- The strong outer barrel of an expulsion fuse. It holds the pressure of the arc gas and insulates 15 kV between two metal ferrules.
- Datum: the barrel's lower end.
- Inside: a gas-making fibre liner, 18 mm outside and 300 mm long, that must be supported over its whole length.
- Ferrules: both bored to 24 mm and bonded on. The lower one covers 1 to 37 mm, the upper one 270 to 300 mm.
- Cross pins of 3 mm pass the barrel's side at 20 and 285 mm, with their centres 12.5 mm from the axis, and should lock the ferrules lengthwise.
- Pull between the ferrules: up to 500 N.
- Sun, rain, −40 to +60 °C.
- Made 30,000 times a year.

Gas pressure calls for hoop strength, and the voltage rules out metal, so the barrel is wound from glass cloth and epoxy. Winding it straight onto the liner and curing them together supports the liner everywhere, with no fit to machine.

The outside is 25 mm, a wall of 3.5 mm. The ends are turned to 23.85 mm, which leaves 0.15 mm on the diameter for glue in the 24 mm bores and gives the ferrules a true seat. The turned lengths are 37 mm below and 30.5 mm above; the extra half millimetre lets the upper ferrule seat fully. On the shorter one, 500 N is only 0.2 MPa in the glue.

Round grooves, 0.9 mm deep, run right round at 20 and 285 mm. The pins lie in them at any angle and hold the ferrules should the bond let go; 2 mm of wall remains underneath. Paint protects the resin from the sun between the ferrules.

The model, in CadQuery:

```python
"""Tube."""

import cadquery as cq

TUBE_X = 2
TUBE_L = 300
TUBE_D = 25
LINER_D = 18
FERRULE_BORE, BOND = 24, 0.15  # the tube's ends are turned to leave this glue line
SLEEVE_L = 36
SOCKET_L = 30
MOUTH_PROUD = 1
SPIGOT_L = SLEEVE_L + MOUTH_PROUD, SOCKET_L + 0.5
UPPER_X = TUBE_X + TUBE_L - SOCKET_L
PIN_D = 3
PIN_OFFSET = 12.5
UPPER_PIN_X = 15
LOWER_PIN_X = 22
PINS = [(LOWER_PIN_X, PIN_OFFSET), (UPPER_X + UPPER_PIN_X, PIN_OFFSET), (UPPER_X + UPPER_PIN_X, -PIN_OFFSET)]
PIN_GROOVES = [x - TUBE_X for x, _ in PINS[:2]]

body = (
    cq.Workplane("YZ")
    .workplane(offset=SPIGOT_L[0])
    .circle(TUBE_D / 2)
    .extrude(TUBE_L - sum(SPIGOT_L))
)
tube = (
    cq.Workplane("YZ")
    .circle((FERRULE_BORE - BOND) / 2)
    .extrude(TUBE_L)
    .union(body)
    .faces("<X")
    .workplane()
    .hole(LINER_D)
)

# the ferrules' pins and the glue key into these grooves
for x in PIN_GROOVES:
    groove = (
        cq.Workplane("XY")
        .moveTo(x, PIN_OFFSET)
        .circle(PIN_D / 2)
        .revolve(360, (0, 0, 0), (1, 0, 0))
    )
    tube = tube.cut(groove)

result = tube
```
